Design the piece that turns a push on a hand lever into the pull that frees a motor's spring brake. Heights are from the shaft axis, depths from the flat back of the brake body.

- Two Ø6 pins at axis height, 9 mm deep at rest, reach inwards from 60 to 54 mm on either side. They must be drawn back 1.5 mm against about 1,000 N in all, by bearing on the body's back.
- The lever stands upright on the centre line, its Ø10 shoulder seated 85 high. Its M8 end is 13 long and takes a nut 6.5 high.
- The hand pushes backwards, 144 high, with 80 N at most. It must survive 200 N. Tilt is limited to 12°.

Keep clear of the body's Ø92 collar, bolt heads reaching 71 high at the top, the cowl's Ø198 bore, a plate 92 high and the fan, 52 deep. Damp, dusty air; greased joints. 4,000 a year.

One strap of S235, 18 x 5 mm, is laser cut and bent into a bridge over the collar.

- **Heels.** The legs run 12 mm below the pins and end in 2 mm radii. Pushing the lever rocks the yoke on these heels, 8.8 mm from the pins at full stroke. The hand needs 1,000 × 8.8 / (144 + 8.8) = 58 N before friction. About 9° of tilt gives the 1.5 mm. The heels are greased because they slide under load.
- **Sloping shoulders.** Square corners would lie √(59.5² + 85²) = 104 mm from the axis, outside the cowl's 99. Two 45° slopes bring them in.
- **Section.** At 200 N the hand twists each half of the top with 200 × 62 / 2 = 6.2 Nm. On 18 x 5 mm that is about 6,200 / 124 = 50 MPa of shear, so mild steel is enough.
- **Holes.** The 6.1 mm pin holes are drilled in line after bending, so that bending errors don't skew them. The lever's hole is 8.2 mm.

The part in OpenSCAD (millimetres):

```openscad
// Yoke. The origin lies on the shaft axis, midway between the two pins and
// 9 mm behind the body's flat back; y points up and z backwards.

$fn = 96;

YOKE_W = 18;
YOKE_T = 5;
YOKE_HALF = 59.5;
YOKE_TOP = 85;
YOKE_SLANT = 35;
YOKE_BEND = 6;
HEEL = 10;
HEEL_R = 2;
PIVOT_D = 6;
PIVOT_PLAY = 0.1;
LEVER_HOLE = 8.2;

eps = 0.1;

// The filled arch; its legs run straight down past the heels.
module arch(inset) {
    half = YOKE_HALF - inset;
    top = YOKE_TOP - inset;
    radius = YOKE_BEND + YOKE_T - inset;
    slant = YOKE_SLANT - inset * (1 - tan(22.5));
    foot = -YOKE_W - radius;

    offset(r = radius) offset(delta = -radius)
        polygon([
            [half, foot],
            [half, top - slant],
            [half - slant, top],
            [-(half - slant), top],
            [-half, top - slant],
            [-half, foot]
        ]);
}

// The yoke seen from the side, with rounded heels: y to the right, z up.
module side() {
    hull() {
        for (z = [-1, 1])
            translate([-HEEL, z * (YOKE_W / 2 - HEEL_R)])
                circle(r = HEEL_R);
        translate([0, -YOKE_W / 2])
            square([YOKE_TOP + eps, YOKE_W]);
    }
}

difference() {
    intersection() {
        linear_extrude(height = YOKE_W + 2 * eps, center = true)
            difference() {
                arch(0);
                arch(YOKE_T);
            }
        rotate([90, 0, 90])
            linear_extrude(height = 2 * (YOKE_HALF + eps), center = true)
                side();
    }

    // Pivot holes through both legs
    rotate([0, 90, 0])
        cylinder(d = PIVOT_D + PIVOT_PLAY, h = 2 * (YOKE_HALF + eps), center = true);

    // Lever hole through the top
    rotate([-90, 0, 0])
        cylinder(d = LEVER_HOLE, h = YOKE_TOP + eps);
}
```
